A small foot holds a frame-shaped plastic cover, and the lid under it, down on a robot's aluminium deck. Measure from the cover's inner edge, x outward under its rim, and from the deck's top upward. The rim's underside is at 36 mm, and the inside of the cover's wall leans from x = 22 at the lid to 21 under the rim. The lid is 3 mm thick, lies on the deck and ends at x = -3. The deck has an M4 thread at x = -12, reached only from above through the cover's opening. Nothing may show on the cover's outside. A hand pulling at the cover puts up to 50 N on each foot. Use is indoors, and 400 are needed a year.

One piece has to reach the deck, press on the lid and hold the rim from beneath. That makes a stepped Z shape, 18 mm wide. At 400 a year I sinter it in PA12, which needs no tool and allows the offsets.

The foot lies on the deck from x = -20 to -4, 4 mm thick, with a 4.5 mm hole for the screw. From there an arm steps up 3 mm and passes over the lid's edge, so the same screw clamps the lid. An 8 mm thick column rises to the rim, where a lug widens the top to 16 × 18 mm for adhesive. It ends at x = 18, about 3 mm short of the cover's wall at the top.

A 50 N pull acts about 18 mm from the edge of the screw head: 0.9 N m on 48 mm³, or 19 MPa. PA12 bears about 45 MPa.

The step beside the foot is weaker, and sets where the arm begins: at an upright face at x = -7, from 4 to 8 mm up. Between the step's two inner corners, at x = -4, 3 mm up, and x = -7, 4 mm up, that leaves 3.2 mm: 50 N at 15.5 mm is 0.78 N m on 30 mm³, or 26 MPa. A slope there, from x = -6 on the foot to -4 at the arm's top, would leave only 2.2 mm and break, at 50 MPa. The face stands 1.2 mm clear of the 7.6 mm screw head.

The part in CadQuery (millimetres):

```python
"""Cover block. Bonded under the step cover's rim; its screw draws cover and lid down on the deck. Origin: on the deck under the window's edge"""

import cadquery as cq

clearance = {3: 3.4, 4: 4.5, 5: 5.5, 6: 6.6, 10: 10.5}  # holes for screws
wall = 3  # all formed covers
lid_z = 207
step_top = 243
block_screw = 12
deck_top = lid_z - wall

top = step_top - wall - deck_top
foot = (
    cq.Workplane("XZ")
    .polyline([(-20, 0), (-4, 0), (-4, wall), (18, wall), (18, top), (2, top), (2, top - 4), (10, top - 4), (10, 8), (-7, 8), (-7, 4), (-20, 4)])
    .close()
    .extrude(9, both=True)
    .copyWorkplane(cq.Workplane("XY", origin=(0, 0, top)))
    .pushPoints([(-block_screw, 0)])
    .hole(clearance[4])
)

result = foot
```
